Under an embroidery needle, beads are delivered one at a time along a flat track. This part rides under a slide, takes a bead at the back and holds it until the needle is through. The datum is the slide's pin, with x toward the needle.

- Bead: upright, 2.9 to 3.1 mm across and at least 1.8 long, centred at x = 61.25.
- Slide: seat from x = 3 to 15, with M2 threads at 6.5 and 12. Track: 8 mm wide; its floor ends 6 mm past the place where beads drop and 20.5 mm short of the needle, so from there this part alone carries the bead.
- Stroke: 26.5 mm, up to 600 a minute.
- A fixed pin, 1.5 mm across, stands in the middle of the track, 5 mm behind the place where beads drop. At the rear stop the bead's seat is at that place and must be open; 1.5 mm further on it must be shut.
- The next bead waits above and must not be caught.
- The needle pulls the bead out forward, with about 1 N.
- 1,200 a year.

The pin stands still while the part moves, so it can do the opening. Two spring fingers straddle it with a 1.7 mm slit. At full stroke the pin is 31.5 mm behind the bead, so the fingers are 35 mm long.

The blade is laser-cut in one piece from hardened spring strip, 1.52 mm thick, which is lower than the shortest bead. Each finger is 0.9 mm wide. Over 33.4 mm of free length its stiffness is 3 × 200,000 × 0.092 / 33.4³ = 1.5 N/mm.

A 120° vee in each finger bites 0.14 mm on the smallest bead and 0.26 mm on the largest. Even the smallest is thus pressed with 0.14 × 1.5 = 0.2 N from each side. At a friction of 0.1 that carries 0.04 N past the track's end, and a glass bead weighs under 0.001 N. Lips cut 1.9 mm apart keep the bead in until the needle draws it out; that force needs a test. At the rear stop, humps on the inner sides meet the pin and open each finger by 0.4 mm there, about 0.5 mm at the bead, at some 130 MPa.

Two countersunk M2 from below hold the blade, their heads sunk 0.1 mm so that they don't scrape the track.

The part in build123d (millimetres):

```python
"""Pusher blade. The origin lies on the track's floor, straight below the pin of the slide, here called the pusher; z is up. It is cut from hardened strip, and two countersunk screws centre it under the pusher.

At the rear stop the spreader pin opens the fingers, and the lowest bead drops between them. They shut on it within 1 mm, and carry it out while the next bead rides on their backs.
When the needle is through the bead the pusher goes home, and the needle draws the bead out between the lips with 1 N."""

import math
from build123d import *

CLEAR = {2: 2.4, 2.5: 2.9, 3: 3.4, 4: 4.5}  # ISO 273
CSK_D = {2: 4.48, 3: 6.72}  # ISO 10642
BEAD_D = 3
REACH = 74.5
DROP_P = 48
PUSH = REACH - DROP_P
POCKET = DROP_P + PUSH / 2
GUIDE_W = 8
FINGER_L, FINGER_W, FINGER_H, FINGER_BITE = 35, 0.9, 1.52, 0.2  # 1.5 N/mm each, and lower than the shortest bead
BLADE_FROM = 3
BLADE_SCREWS = [(6.5, 0), (12, 0)]
SPREADER_D = 1.5
SPREADER_BACK = 5
SPREAD = 0.4
SLIT = 1.7
PX = (1, 0, 0)
PY = (0, 1, 0)
PZ = (0, 0, 1)
MZ = (0, 0, -1)
CUT = Mode.SUBTRACT
HANGING = (Align.CENTER, Align.CENTER, Align.MAX)


def outline(corners):
    """A closed sketch through corners (x, y) or (x, y, radius)."""
    with BuildSketch() as sketch:
        Polygon(*[c[:2] for c in corners], align=None)
        for x, y, radius in (c for c in corners if len(c) == 3):
            fillet(sketch.vertices().sort_by_distance((x, y, 0))[0], radius)
    return sketch.sketch


def prism(axis, shape, a, b, mode=Mode.ADD):
    """Extrudes corners or a sketch, drawn in the other two coordinates, from a to b along the axis."""
    a, b = sorted((a, b))
    plane, way = {"X": (Plane.YZ.offset(a), PX), "Y": (Plane.XZ.offset(-a), PY), "Z": (Plane.XY.offset(a), PZ)}[axis]
    extrude(plane * (outline(shape) if isinstance(shape, list) else shape), b - a, dir=way, mode=mode)


def on(axis, level, points):
    """Points of a face that lies at level on the axis."""
    return [{"X": (level, a, b), "Y": (a, level, b), "Z": (a, b, level)}[axis] for a, b in points]


def drill(points, way, d, depth):
    """Holes into a face that looks toward way."""
    with Locations(*[Plane(p, z_dir=way) for p in points]):
        Cylinder(d / 2, depth, align=HANGING, mode=CUT)


def cone(points, way, small, large):
    with Locations(*[Plane(p, z_dir=way) for p in points]):
        Cone(small / 2, large / 2, (large - small) / 2, align=HANGING, mode=CUT)


def countersink(points, way, depth, m=3, under=0):
    """under: how far the head lies below the face."""
    drill(points, way, CLEAR[m], depth)
    cone(points, way, CLEAR[m], CSK_D[m] + 2 * under)


def finger():
    """The left spring finger, from its root out along its back and home along its inner side: lip, vee of 120 degrees, and the hump that the spreader pin meets."""
    root, inner, hump, flank = POCKET - FINGER_L, SLIT / 2, SPREADER_D / 2 - SPREAD, math.tan(math.radians(30))
    vee, back = BEAD_D / 2 / math.cos(math.radians(30)) - FINGER_BITE, inner + FINGER_W
    return [(root, back, 1.5), (POCKET - 7, back), (POCKET - 2, 2.5), (POCKET + 1.8, 2.5, 1), (POCKET + 1.8, 1.3), (POCKET + 1, vee - flank), (POCKET, vee, 0.9),
            (POCKET - (vee - hump) / flank, hump), (POCKET - SPREADER_BACK - 0.3, hump), (POCKET - SPREADER_BACK - 1.5, inner), (root, inner, 0.8)]


half = GUIDE_W / 2 - 0.2
left = [(BLADE_FROM + 0.2, half, 0.5), (POCKET - FINGER_L, half, 0.5), *finger()]
with BuildPart() as blade:
    prism("Z", [*left, *[(c[0], -c[1], *c[2:]) for c in left[::-1]]], 0, FINGER_H)
    countersink(on("Z", 0, BLADE_SCREWS), MZ, FINGER_H, 2, 0.1)

result = blade.part
```
